In the nose of a small electric aeroplane, a shelf carries a 130 g battery, 72 x 35 x 25 mm, which a 16 mm strap holds and which slides 10 mm forward and 30 mm aft for balance. Measure from the firewall's rear face and the centre line. The battery's middle is normally at 28 mm; its front passes through a firewall opening 42 mm wide. A former closes the bay at 142 mm. The body sides are 181 mm apart inside, with slots 12 mm long at 13 and 128 mm. A 3 mm keel meets the shelf from below on the centre line, from 104 mm aft. Pads of 28 x 18 mm hold a controller (44 aft, 62 right), a regulator (28, 35 left) and a receiver (64, 62 left); a fuse sits at 124, 60 right, and power plugs at 87, 62 right and 112, 35 right. A landing at 20 g presses the battery down with 26 N. Cooling air must be able to pass through the shelf. Three are needed a year.

The shelf is flat and is held on all four sides, so I laser-cut it from 1.5 mm plywood. Tabs enter the slots in the body sides, and the front and rear edges are glued to firewall and former.

The battery reaches past the firewall, so a tongue 35 mm wide runs 16 mm ahead of the firewall's rear face and supports its front end. Two slots, 58 mm long and 36 mm apart, take the strap close against the battery. A 16 mm strap can slide 42 mm in them, which covers the 40 mm of travel. Between them is a slot of 72 x 16 mm for the air, which runs on 16 mm behind the battery's normal place, so that the battery doesn't close it there. Slid 16 mm aft, the battery covers the whole slot, and the air must then pass through the windows beside it.

Twelve windows remove wood where nothing stands. What remains lies mainly under the pads, plugs and fuse, and as a strip 10 mm wide over the keel, where the nose's landing load comes up.

CAD program (FreeCAD, mm):

```python
"""Battery tray."""

import FreeCAD as App
import Part
from FreeCAD import Vector

PLY = 1.5
THICK_PLY = 3
LEAD_IN = 0.5
WINDOW_R = 3  # corners of the lightening windows
SIDE_Y = 92
INSIDE = SIDE_Y - PLY  # half the width between the sides
FIREWALL_X = 45
FORMERS = {"Nose": 190, "Main": 358, "Bay": 504}  # front faces
TAB = 12
TRAY_TABS = (61, 176)
TRAY_WINDOWS = ((53, 98, -86, -44), (102, 126, -86, -71), (102, 126, -53, -24), (130, 186, -86, -24), (140, 186, -20, -5), (140, 186, 5, 22), (168, 186, 26, 48),
                (53, 77, 24, 86), (81, 151, 24, 53), (81, 106, 71, 86), (110, 131, 57, 86), (135, 186, 71, 86))  # x from, to, y from, to
STRAP_SLOTS, PACK_VENT = (86, 58, 3), (92, 72, 16)  # x, length, width
TRAY_NOSE = (32, 35)
PACK = (72, 35, 25)
STRAP = (16, 1)


def oblong(x0, x1, y0, y1):
    return Part.makeBox(x1 - x0, y1 - y0, PLY, Vector(x0, y0, 0))


def uprights(shape):
    return [e for e in shape.Edges if e.BoundBox.ZLength > PLY / 2]


def oblong_window(x0, x1, y0, y1):
    """A rectangle with a window's rounded corners."""
    block = oblong(x0, x1, y0, y1)
    return block.makeFillet(WINDOW_R, uprights(block))


def tabs(x, y, length, width):
    """A strip whose two ends stand out as tabs, each with a lead-in."""
    strip = oblong(x - length / 2, x + length / 2, y - width / 2, y + width / 2)
    return strip.makeChamfer(LEAD_IN, uprights(strip))


def slot(x, y, length, width):
    """A slot along x with round ends, centred on (x, y)."""
    r = width / 2
    a, b = x - length / 2 + r, x + length / 2 - r
    wire = Part.Wire([
        Part.LineSegment(Vector(a, y - r, 0), Vector(b, y - r, 0)).toShape(),
        Part.Arc(Vector(b, y - r, 0), Vector(b + r, y, 0), Vector(b, y + r, 0)).toShape(),
        Part.LineSegment(Vector(b, y + r, 0), Vector(a, y + r, 0)).toShape(),
        Part.Arc(Vector(a, y + r, 0), Vector(a - r, y, 0), Vector(a, y - r, 0)).toShape(),
    ])
    return Part.Face(wire).extrude(Vector(0, 0, PLY))


x0, x1 = FIREWALL_X + THICK_PLY, FORMERS["Nose"]
strap_y = PACK[1] / 2 + STRAP[1] / 2

tray = oblong(x0, x1, -INSIDE, INSIDE)
added = [tabs(x, 0, TAB, 2 * SIDE_Y) for x in TRAY_TABS]
added.append(oblong_window(TRAY_NOSE[0], STRAP_SLOTS[0], -TRAY_NOSE[1] / 2, TRAY_NOSE[1] / 2))
tray = tray.multiFuse(added).removeSplitter()

openings = [oblong_window(*sizes) for sizes in TRAY_WINDOWS]
for y in (-strap_y, strap_y):  # the pack slides for balance
    openings.append(slot(STRAP_SLOTS[0], y, *STRAP_SLOTS[1:]))
openings.append(slot(PACK_VENT[0], 0, *PACK_VENT[1:]))
tray = tray.cut(openings).removeSplitter()

result = tray.translated(Vector(-x0, 0, 0))
Part.show(result)
```
